- Bench stand on which gels are cast. A frame with two glass sandwiches is pulled down onto a soft mat that seals the plates' lower edges.
- Datum: centre of the mat's top, z = 0.
- Mat: 190 x 64 x 8 silicone, loose, to be located.
- Frame: its feet reach x ±112 and y ±42. They hang 3 below the glass and move down 2 more. They should be centred within about 1 mm.
- Two hand cams, one at each end, on the axis y = 0, z = 15: shafts 13.7 across, 29 long from a shoulder at x = ±142, inserted from outside.
- Each cam's lever, 46 long, swings over at x = 142 to 154 and has to land on something at z = 0 both ways.
- Pull: up to 215 N upward on each cam, balanced by the mat.
- Sag between the cams opens the seal, so keep it small.
- Spilt gel solution, rinsed off. 1,500 a year.

The load path is a beam: the mat pushes down in the middle and the cams pull up at the ends. The base is an ABS moulding 25 deep to the deck, with 3 mm walls and a hollow underside. Four ribs along and six across, each 2.2 thick at the mat's floor and drafted to 2.0 at the lower edge, carry the mat's load to the cam housings. It still bows by an estimated 0.7 mm on average, so the seal is weakest in the middle and has to be tested.

Two stepped recesses do the locating. The mat's pocket is 8 deep, which puts its top level with the deck. Around it a tray of 226 x 86.5 centres the feet within about 1 mm; it is 5.5 deep, so 0.5 remains under them when pulled down.

The housings rise from the deck with a 15 mm radius round a 14 mm bore. They are hollow too, so each shaft bears in two walls. The bores are drilled from both ends. The deck itself stops the levers, but its flat ends at x = 145, so it catches only their inner 3 mm at most. The cams have to be pushed in up to their shoulders.

The part in CadQuery (millimetres):

```python
"""Casting base. Here z = 0 is its underside; the mat's top, the brief's datum, lies at z = BASE_H."""

import cadquery as cq

DRAFT = 0.5
PANEL_DEPTH, END_PANEL_DEPTH, PANEL_FLANK = 9, 4, 5
LEDGE_Z = 3
BASE_W, BASE_D, BASE_PANEL, BASE_FOOT, BASE_H, BASE_WALL = 304, 124, 78, 8, 25, 3
MAT_W, MAT_D, MAT_T, TRAY_W, TRAY_D = 190, 64, 8, 226, 86.5  # the tray centres the frame's feet; the mat is 10 Shore A
HOUSING_X, HOUSING_L, HOUSING_R = 116, 26, 15
RIB_T, RIB_PITCH = 2.4, 20
CAM_Z = 15
CAM_D = 14
CAM_PULL = 2


def plan(width, depth, panel, end_panel=0, corner=6):
    """A rounded rectangle with a recessed panel in the long sides and in the ends, if they have one."""
    x, y = width / 2, depth / 2
    quarter = [(panel / 2 - PANEL_FLANK, y - PANEL_DEPTH), (panel / 2, y), (x, y)] if panel else [(x, y)]
    if end_panel:
        quarter += [(x, end_panel / 2), (x - END_PANEL_DEPTH, end_panel / 2 - PANEL_FLANK)]
    half = quarter + [(u, -v) for u, v in reversed(quarter)]
    outline = (half + [(-u, -v) for u, v in half])[::-1]
    return cq.Sketch().polygon([*outline, outline[0]]).vertices().fillet(corner).reset()


def drawn_in(sketch, inset):
    """The sketch with its outline moved inwards by the inset, if there is one."""
    return sketch.wires().offset(-inset, mode="i").reset() if inset else sketch


def base_form(inset):
    """The casting base's outside, or with an inset its inside."""
    deck, axis = BASE_H - inset, BASE_H + CAM_Z
    arch = (
        cq.Sketch()
        .polygon([(-36, BASE_H - 8), (36, BASE_H - 8), (22, axis + 3), (-22, axis + 3), (-36, BASE_H - 8)])
        .vertices(">Y")
        .fillet(6)
        .reset()
        .push([(0, axis)])
        .circle(HOUSING_R)
        .reset()
        .clean()
    )
    drafted = (
        cq.Workplane("XY", origin=(HOUSING_X + HOUSING_L / 2, 0, BASE_H - 8))
        .rect(HOUSING_L - 2 * inset, BASE_D)
        .extrude(axis, taper=DRAFT)
    )
    housing = (
        cq.Workplane("YZ", origin=(HOUSING_X, 0, 0))
        .placeSketch(drawn_in(arch, inset))
        .extrude(HOUSING_L)
        .intersect(drafted)
    )

    foot = (
        cq.Workplane("XY")
        .placeSketch(drawn_in(plan(BASE_W, BASE_D, 0, BASE_PANEL, corner=8), inset))
        .extrude(BASE_FOOT - inset, taper=2)
    )
    form = (
        cq.Workplane("XY")
        .placeSketch(drawn_in(plan(BASE_W - 6, BASE_D - 6, 0, BASE_PANEL + 2), inset))
        .extrude(deck, taper=4)
        .faces(">Z")
        .edges()
        .fillet(1 if inset else 2.5)
        .union(foot)
    )
    for width, depth, drop in ((TRAY_W, TRAY_D, LEDGE_Z + CAM_PULL + 0.5), (MAT_W + 1, MAT_D + 1, MAT_T)):  # two recesses
        recess = cq.Sketch().rect(width + 2 * inset, depth + 2 * inset).vertices().fillet(3 + inset).reset()
        form = form.cut(cq.Workplane("XY", origin=(0, 0, deck)).placeSketch(recess).extrude(-drop, taper=2))
    return form.union(housing).union(housing.rotate((0, 0, 0), (0, 0, 1), 180))


def base_room():
    """The hollow underside, with the ribs that carry the mat's load to the cams."""
    room = base_form(BASE_WALL)
    rib_step = 2 * HOUSING_X / 5
    for grid, sizes in (
        ((RIB_PITCH, RIB_PITCH, 1, 4), (2 * HOUSING_X, RIB_T)),
        ((rib_step, rib_step, 6, 1), (RIB_T, BASE_D)),
    ):
        ribs = (
            cq.Workplane("XY", origin=(0, 0, BASE_H))
            .rarray(*grid)
            .rect(*sizes)
            .extrude(0.5 - BASE_H, taper=DRAFT)
        )
        room = room.cut(ribs)
    return room


def base_moulding():
    return base_form(0).cut(base_room())


cam_bore = cq.Workplane("YZ", origin=(0, 0, BASE_H + CAM_Z)).circle(CAM_D / 2).extrude(BASE_W / 2, both=True)
base = base_moulding().cut(cam_bore)

result = base
```
